Design the service door of a control cabinet, flush with its wall. Origin: the opening's lower corner on the hinge side. Depths go inward from the wall's outer face.

- Opening: 692 wide, 859 high. The top is level for 290, then slopes down at 20° to 713 at the far side. The wall is 1.5 mm thick.
- Hinges: two M5 shoulder screws on an upright axis, 14 from the hinge side and 10 deep, through the door's top and bottom edges. It opens to 100°.
- Seal: 12 mm foam on a frame whose face lies 29 deep. It runs from the opening's edge 10 inward, and wants about 30% squeeze.
- Latch: a flush body 21.4 x 91.4 with its middle at 645 across and 421 up, and M4 studs 55 above and below.

Dust must stay out, and the door must not rattle or sag. 300 are made a year.

A flat sheet this size would flap, and it has no edge for the hinges. Folding all five edges inward cures both, so the door is a pan of 1.5 mm DC01, laser-cut, folded and welded at the corners.

It is 4 mm smaller than the opening all round. Its hinge-side corner, rounded by the fold, swings on a radius of 12.9 mm about the axis, and passes the wall's inner edge with about 3.5 mm to spare.

The returns end 20.5 mm deep. That leaves 29 − 20.5 = 8.5 mm for the 12 mm foam, a squeeze of 29%, and the folded edge presses on the strip as a narrow line.

The top and bottom returns each have a 5.3 mm hole, 10 mm behind the face, where the M5 thread is clamped. The latch sits in a cut-out of 22 x 92 mm with two 4.5 mm holes for its studs.

CAD program (FreeCAD, mm):

```python
"""Door."""

import math
import FreeCAD as App
import Part
from FreeCAD import Vector

CLEAR = {3: 3.4, 4: 4.5, 5: 5.5, 6: 6.6, 8: 9, 10: 11, 12: 13.5}


def both(value):
    return (-value, value)


CAB_SLOPE = 20
SHEET, BEND_R = 1.5, 1.5
SLOPE = math.tan(math.radians(CAB_SLOPE))
DOOR_X, DOOR_LOW, DOOR_TOP, DOOR_KNEE, DOOR_GAP, DOOR_DEPTH = (110, 802), 276, 1135, 400, 4, 20.5
PIVOT = 10
PIVOT_X = DOOR_X[0] + DOOR_GAP + PIVOT
DOOR_PIVOT_HOLE = 5.3
LATCH = (755, 697)
LATCH_CUT = (22, 92)
LATCH_STUDS = both(55)


def door_outline(grow):
    """The door opening's five corners (x, y), moved out by grow."""
    x0, x1, half = DOOR_X[0] - grow, DOOR_X[1] + grow, math.tan(math.radians(CAB_SLOPE / 2))
    knee, top = DOOR_KNEE + grow * half, DOOR_TOP + grow
    return [(x0, DOOR_LOW - grow), (x1, DOOR_LOW - grow), (x1, top - (x1 - knee) * SLOPE), (knee, top), (x0, top)]


def slab(width, height, radius, z0, z1, at=(0, 0)):
    box = Part.makeBox(width, height, z1 - z0, Vector(at[0] - width / 2, at[1] - height / 2, z0))
    upright = [e for e in box.Edges if e.BoundBox.ZLength > (z1 - z0) / 2]
    return box.makeFillet(radius, upright)


def plate(points, thickness):
    corners = [Vector(x, y, 0) for x, y in points]
    return Part.Face(Part.makePolygon(corners + corners[:1])).extrude(Vector(0, 0, thickness))


RELIEF = 1  # at the corners of a folded pan


def pan_edges(grow):
    """Each flange of a pan with that outline: the start of its bend, its direction, its outward normal and its length."""
    web = [Vector(x, y, 0) for x, y in door_outline(grow - BEND_R - SHEET)]
    for a, b in zip(web, web[1:] + web[:1]):
        length = (b - a).Length
        along = (b - a) * (1 / length)
        yield a + along * RELIEF, along, Vector(along.y, -along.x, 0), length - 2 * RELIEF


def pan(grow, depth):
    """A five-sided web on z = 0 with its edges folded up."""
    web = plate(door_outline(grow - BEND_R - SHEET), SHEET)
    outer = BEND_R + SHEET
    c = math.sqrt(0.5)
    flanges = []
    for start, along, out, length in pan_edges(grow):
        def at(u, z):
            return start + out * u + Vector(0, 0, z)

        edges = [
            Part.Arc(at(0, 0), at(outer * c, outer - outer * c), at(outer, outer)).toShape(),
            Part.LineSegment(at(outer, outer), at(outer, depth)).toShape(),
            Part.LineSegment(at(outer, depth), at(BEND_R, depth)).toShape(),
            Part.LineSegment(at(BEND_R, depth), at(BEND_R, outer)).toShape(),
            Part.Arc(at(BEND_R, outer), at(BEND_R * c, outer - BEND_R * c), at(0, SHEET)).toShape(),
            Part.LineSegment(at(0, SHEET), at(0, 0)).toShape(),
        ]
        flanges.append(Part.Face(Part.Wire(edges)).extrude(along * length))
    return web.multiFuse(flanges).removeSplitter()


def pivot_holes(grow, z, d):
    return [
        Part.makeCylinder(d / 2, SHEET, Vector(PIVOT_X, y, z), Vector(0, -way, 0))
        for y, way in ((DOOR_TOP + grow, 1), (DOOR_LOW - grow, -1))
    ]


def make_door():
    """Its outer face lies on z = 0 and its returns go down; the corners are welded shut and drawn with their relief.
    The opening's lower corner on the hinge side lies at x = 110, y = 276, and y is up."""
    door = pan(-DOOR_GAP, DOOR_DEPTH)
    cuts = [slab(*LATCH_CUT, 5, 0, SHEET, LATCH)]
    for y in LATCH_STUDS:
        cuts.append(Part.makeCylinder(CLEAR[4] / 2, SHEET, Vector(LATCH[0], LATCH[1] + y, 0)))
    cuts += pivot_holes(-DOOR_GAP, PIVOT, DOOR_PIVOT_HOLE)
    for tool in cuts:
        door = door.cut(tool)
    return door.mirror(Vector(0, 0, 0), Vector(0, 0, 1))


result = make_door()
Part.show(result)
```
